Two lead-acid batteries, each 485 × 170 mm and 45 kg, stand side by side in a plastic bay of a ride-on scrubber. This part lies under them, keeps them from shifting and spreads their weight. From the middle of the batteries' rear end, the bay floor has six hollow pillars with 24 mm bores that flare to 44 mm at the floor, at 60, 240 and 420 mm forward and 95 mm to each side. Two 8 mm hold-down rods rise from the floor on the centreline at 160 and 320 mm, through a 9 mm gap between the batteries. The bay is 368 mm wide. Driving over sills can triple the load to 2.7 kN. One per machine, 400 yearly.

The weight should reach the pillars, not sag into the plastic between them, so the batteries need a stiff sheet beneath. I choose 2 mm S235, laser-cut and bent on four sides, then powder coated against acid mist.

Inside it measures 486 × 350 mm. The pair with its gap takes 485 × 349 mm, so the batteries drop in with about 1 mm to spare and can't creep about. Outside it is 354 mm wide and leaves 7 mm to each wall of the bay.

The rims are 25 mm high: enough to hold the batteries' feet and to stiffen the sheet, and low enough to lift a battery over. The corners are left open, so there is no welding; the pan locates the batteries but won't hold spilled acid.

Two 8.5 mm holes on the centreline pass the hold-down rods, which also keep the pan in place.

The part in FreeCAD (millimetres):

```python
"""Battery pan. The origin is the middle of the batteries' rear end."""

import math
import FreeCAD as App
import Part
from FreeCAD import Vector

BATTERY, BATTERY_X, BATTERY_GAP, PAN_T, CLAMP_RODS_X = (485, 170, 220), -60, 9, 2, (100, 260)


def channel(corner, across, width, height, t, r, along):
    """A sheet bent up at both sides to an inside radius, from its outer bottom corner, extruded along a vector."""
    def at(u, z):
        return corner + across * u + Vector(0, 0, z)

    bend = r + t
    outer = bend - bend * math.cos(math.radians(45))
    inner = bend - r * math.cos(math.radians(45))
    edges = [
        Part.LineSegment(at(0, height), at(0, bend)),
        Part.Arc(at(0, bend), at(outer, outer), at(bend, 0)),
        Part.LineSegment(at(bend, 0), at(width - bend, 0)),
        Part.Arc(at(width - bend, 0), at(width - outer, outer), at(width, bend)),
        Part.LineSegment(at(width, bend), at(width, height)),
        Part.LineSegment(at(width, height), at(width - t, height)),
        Part.LineSegment(at(width - t, height), at(width - t, bend)),
        Part.Arc(at(width - t, bend), at(width - inner, inner), at(width - bend, t)),
        Part.LineSegment(at(width - bend, t), at(bend, t)),
        Part.Arc(at(bend, t), at(inner, inner), at(t, bend)),
        Part.LineSegment(at(t, bend), at(t, height)),
        Part.LineSegment(at(t, height), at(0, height)),
    ]
    return Part.Face(Part.Wire([e.toShape() for e in edges])).extrude(along)


t, x, y = PAN_T, BATTERY[0] + 0.5, BATTERY[1] + BATTERY_GAP / 2 + 0.5
ends = channel(Vector(-0.5 - t, t + 2 - y, 0), Vector(1, 0, 0), x + 0.5 + 2 * t, 25, t, t, Vector(0, 2 * (y - t - 2), 0))
sides = channel(Vector(t + 1.5, -y - t, 0), Vector(0, 1, 0), 2 * (y + t), 25, t, t, Vector(x - 2 * t - 3.5, 0, 0))
pan = ends.fuse(sides).removeSplitter()
for at in CLAMP_RODS_X:
    pan = pan.cut(Part.makeCylinder(8.5 / 2, t + 2, Vector(at - BATTERY_X, 0, -1)))

result = pan
Part.show(result)
```
